Each end of a vertical slide's housing needs a closing piece that also takes the end stop: two a machine, 800 a year.

Datum: the housing's floor at its end, mid-width. x points out of the housing, y across, z up from the floor. The housing is a channel 100 wide with sides 4 thick and 26 high. M4 screws come through the floor at x = -6.5, y = ±38.

A sheet cover, 1.2 thick, rests at z = 46.8 and is held by M3 countersunk screws at x = -9, y = ±44. Its long edges are folded back to z = 38 but stop 23 short of the housing's end, and that gap must not stay open. A rubber buffer with an M4 stud faces inward at y = 0, z = 30. A pulley's rim is 17 from the end, and can be adjusted to 14.

The slide can press on the buffer with 91 N: 60 N from the motor and 31 N of weight.

The block is stepped to follow the housing. Its lower part is 91.7 wide and drops between the sides with 0.15 to spare at each. Above z = 26.1 it widens to 100 and covers their ends. At the top a lip runs 22 inward and fills the corners where the cover's folded edges stop, but for a slit of 1 that keeps the two from touching.

The block is 13 thick, which leaves 4 to the pulley, or 1 at the end of its adjustment, and gives the buffer's stud a thread 9.5 deep. Pushed with 91 N at 30 above the floor, it tips about its edge, 6.5 from the screws. That loads each M4 with 91 x 30 / 6.5 / 2 = 210 N, which is modest.

The steps need no bends or joints when milled from a 6061-T6 block: steps and floor threads from behind, then the face with the cover's threads, and in a third clamping the buffer's thread from the inward side. The cover's threads have countersunk mouths, because the screws' heads reach through the thin cover. Powder coating matches the housing. It is about 0.08 thick, and on block and housing together it would use up the 0.15 at each side. So the lower part's foot and two sides, the steps over the housing's sides and all threads are masked. Its outer end stays in sight and is coated.

The model, in FreeCAD:

```python
"""Z end block. Origin: on the housing's floor, at its end, mid-width; it reaches inward along -x."""

import FreeCAD as App
import Part
from FreeCAD import Vector

THIN = 1.2
HEAD_W = 100
HEAD_H = 300
HEAD_FRONT, HEAD_SEAM, HEAD_SEAT, HEAD_WALL = 67, 89, 115, 4
HEAD_BLOCK = 13
HEAD_LIP = 22
HEAD_COVER_EDGE = 10
HEAD_COVER_SCREWS, HEAD_COVER_HOLE, HEAD_BLOCK_SCREWS = (141, 44), 5.3, 38
WING_SEAT = 27

UP = Vector(0, 0, 1)
DOWN = Vector(0, 0, -1)
LEFT = Vector(-1, 0, 0)


def block(xs, ys, zs):
    return Part.makeBox(xs[1] - xs[0], ys[1] - ys[0], zs[1] - zs[0], Vector(xs[0], ys[0], zs[0]))


def about(size):
    return -size / 2, size / 2


def holes(shape, points, way, d, depth):
    """Holes from the face that looks the given way. At a thread's major diameter they are tapped."""
    for p in points:
        shape = shape.cut(Part.makeCylinder(d / 2, depth, Vector(*p), way * -1))
    return shape


def countersunk(shape, points, way, d, mouth, depth):
    shape = holes(shape, points, way, d, depth)
    for p in points:
        shape = shape.cut(Part.makeCone(mouth / 2, d / 2, (mouth - d) / 2, Vector(*p), way * -1))
    return shape


HEAD_FACE = HEAD_SEAT - HEAD_FRONT  # the cover's outer face, above the housing's floor
BUFFER_W = WING_SEAT + 3

face = HEAD_FACE - THIN
part = block((-HEAD_BLOCK, 0), about(HEAD_W - 2 * HEAD_WALL - 0.3), (0, face))
part = part.fuse(block((-HEAD_BLOCK, 0), about(HEAD_W), (HEAD_SEAT - HEAD_SEAM + 0.1, face)))
part = part.fuse(block((-HEAD_LIP, 0), about(HEAD_W), (HEAD_FACE - HEAD_COVER_EDGE, face)))
part = part.removeSplitter()
part = holes(part, [(-HEAD_BLOCK / 2, v, 0) for v in about(2 * HEAD_BLOCK_SCREWS)], DOWN, 4, 12)
part = countersunk(part, [(HEAD_COVER_SCREWS[0] - HEAD_H / 2, v, face) for v in about(2 * HEAD_COVER_SCREWS[1])], UP, 3, HEAD_COVER_HOLE, 9)
part = holes(part, [(-HEAD_BLOCK, 0, BUFFER_W)], LEFT, 4, 9.5)

result = part
Part.show(result)
```
